- Window over the infrared receiver of a drone's wall sensor. Echoes arrive level from all sides; the receiver looks straight up.
- Datum: the seat in the housing's top, z up, on the receiver's axis.
- Housing: round seat 6 mm across, with a 4 mm hole through it.
- Receiver: its top is at z −1.3, and nothing may press on it.
- The window must pass infrared, look dark, keep dust out and survive the craft being set down upside down.
- 50,000 a year.

A flat window would pass level light straight over the receiver. This one has to turn it downward.

The dome is 5.4 mm across and stands 1.7 mm above its seat. It carries 19 small lenses of 0.9 mm radius: one on top, six at 18° and twelve at 36°. They bend level echoes down into the body. A bore in the underside, 2 mm across and 1.3 mm deep, lets the light out toward the receiver.

A 3.86 mm spigot centres the dome in the 4 mm hole. It is 0.8 mm long and so ends 0.5 mm above the receiver. The dome is glued to its seat.

Polycarbonate in a dark, infrared-passing grade is tough enough for knocks. Injection moulding forms all the lenses at once, and the parting at the shoulder keeps its line off them.

The part in FreeCAD (millimetres):

```python
"""Turret dome. Its lenslets bend level echoes down, and the bore in its spigot lets them out onto the receiver."""

import math
import FreeCAD as App
import Part
from FreeCAD import Vector

DRAFT = math.tan(math.radians(1))
DOME_D, DOME_HOLE, DOME_Z, TOP_Z = 5.4, 4, 59.3, 61
DOME_SPIGOT, DOME_BORE = 0.8, (2, 1.3)  # under the dome: long; the bore in it: across, deep
LENSLET, LENSLETS = (0.9, 0.16), [(0, 1), (18, 6), (36, 12)]  # on the dome: radius, height; each ring's angle from the top and count

(r, proud), rim = LENSLET, 0.4
high = TOP_Z - DOME_Z - proud
radius = ((DOME_D / 2) ** 2 + (high - rim) ** 2) / (2 * (high - rim))
centre = Vector(0, 0, high - radius)

dome = Part.makeCylinder(DOME_D / 2, TOP_Z - DOME_Z).common(Part.makeSphere(radius, centre))

for lean, count in LENSLETS:
    for i in range(count):
        turn = App.Rotation(Vector(0, 0, 1), 15 + i * 360 / count) * App.Rotation(Vector(0, 1, 0), lean)
        out = turn.multVec(Vector(0, 0, 1))
        # only the outer cap of each ball, so that none reaches below the dome
        lenslet = Part.makeSphere(r, centre + out * (radius + proud - r), out, 45, 90, 360)
        dome = dome.fuse(lenslet)

spigot = Part.makeCylinder((DOME_HOLE - 0.14) / 2, DOME_SPIGOT, Vector(0, 0, -DOME_SPIGOT))
bore = Part.makeCone(DOME_BORE[0] / 2, DOME_BORE[0] / 2 - DRAFT * DOME_BORE[1], DOME_BORE[1], Vector(0, 0, -DOME_SPIGOT))
dome = dome.fuse(spigot).removeSplitter().cut(bore)

result = dome
Part.show(result)
```
